The round base of our service robot has a thin plastic cover, 2.5 mm thick, over a steel deck. We need a post that holds the two apart. The deck's top is z = 0 and the underside of the cover's top is z = 59.5. Nine posts go into each robot, so 900 a year.

At four of the places an M4 screw runs down through cover and post into the deck, and clamps with 500 N. The other five places only support the cover. At two of the screwed places the cover is a tongue just 16 mm wide, and the post must not show beside it.

The cover is lifted off for service, and nobody wants loose posts rolling about the deck afterwards. The air is dry, with lint, at up to 35 °C.

One post for all nine places is simplest, so every one gets the Ø4.5 hole that only four need. It is sintered from PA12: 900 small pieces fill the gaps in a powder bed and need no mould.

The height is the full 59.5. The stem is Ø12. Under the screw it sees 500 N / 97 mm² = 5 MPa, low enough for nylon that stays clamped.

The top 3 mm widen to Ø16, as wide as the cover's tongue allows. That gives 185 mm² for adhesive, where the bare stem would give 97 mm². The clamp load doesn't need it: from the screw's Ø7 head it spreads to Ø12 at most through the 2.5 mm sheet, and the stem is that wide. The post is bonded to the cover there, so it lifts off with it. A short 45° cone joins stem and head, so there is no sharp corner under the head.

The model, in build123d:

```python
"""Cover post."""

import math
from functools import cache
from build123d import *

BASE_TOP = 140
BASE_WALL = 2.5
CLEAR = {2: 2.4, 2.5: 2.9, 3: 3.4, 4: 4.5, 5: 5.5, 6: 6.6, 8: 9}
DECK_LOW = 70
DECK = 8
DECK_TOP = DECK_LOW + DECK


def corners(points):
    """A section's points (r, z), with a chamfer at each that has a third number."""
    out = []
    for k, (r, z, *edge) in enumerate(points):
        for a, b, *_ in (points[k - 1], points[(k + 1) % len(points)]) if edge else ():
            far = math.hypot(a - r, b - z)
            out.append((r + (a - r) * edge[0] / far, z + (b - z) * edge[0] / far))
        out += [] if edge else [(r, z)]
    return out


def drawn(points, plane=Plane.XZ):
    """The face inside a run of points."""
    return plane * Face(Wire.make_polygon([(a, b, 0) for a, b in corners(points)]))


def turned(points):
    """Revolves a section about z."""
    revolve(drawn(points), Axis.Z)


def revolved(points):
    with BuildPart() as piece:
        turned(points)
    return piece.part


@cache
def make_cover_post():
    high = BASE_TOP - BASE_WALL - DECK_TOP
    return revolved([(CLEAR[4] / 2, 0), (6, 0), (6, high - 5), (8, high - 3), (8, high), (CLEAR[4] / 2, high)])


result = make_cover_post()
```
